When power fails, a pin springs up beside a robot's motor shaft and has to catch something that turns with it. This is the piece it catches.

- It sits on a 15 mm shaft between two bronze washers of 24 mm outside diameter. They drag it along and slip at 0.71 N m at most.
- The pin, 4.95 in diameter, stands 20.3 from the shaft's axis. It rises from 1 mm below the piece to 1.5 mm above the piece's lower face.
- A 2 mm push rod stands 21.5 from the axis and must never be touched.
- The shaft must be caught within 120° of its turn.
- It can be struck at 6,060 rpm, and the pin needs time to rise between catches.
- The same piece serves all six joints of an arm: 9,000 a year.

Three teeth are the fewest that catch within 120°. More would leave the pin less time: at 6,060 rpm a tooth already passes every 3.3 ms.

The teeth reach a radius of 19.3 mm. That puts them 1.5 mm into the pin's way, and 1.2 mm clear of the push rod.

The steady load is small, about 44 N on a tooth. The blow is what counts: the washers slip, so only the star itself has to stop, but at full speed it carries roughly 0.1 J. I therefore use hardened spring steel and join each tooth to the hub with a 7 mm radius, so that it is 4 mm wide only near its tip. The tips have 0.8 mm corners.

The hub is 25 mm, just covering the washers, and the bore of 15.2 turns freely on the shaft. At 1.2 mm thick the star stays below the risen pin's top. A flat shape at 9,000 a year is a stamping: one stroke of a compound die, then tumbling.

The model, in OpenSCAD:

```openscad
// Brake star.

$fn = 96;

shaft_d = 15;
star_t = 1.2;
star_hub = 25;
star_tip = 38.6;
star_tooth = 4;
star_teeth = 3;
star_root = 7;  // the wide root takes the pin's blow at full speed
star_corner = 0.8;

module blank() {
    circle(d = star_hub);
    for (i = [0 : star_teeth - 1])
        rotate(i * 360 / star_teeth)
            translate([star_hub / 2, 0])
                square([star_tip - star_hub, star_tooth], center = true);
}

module flat() {
    difference() {
        // round the tips, after the roots
        offset(r = star_corner) offset(delta = -star_corner)
            offset(r = -star_root) offset(delta = star_root)
                blank();
        circle(r = shaft_d / 2 + 0.1);
    }
}

linear_extrude(height = star_t)
    flat();
```
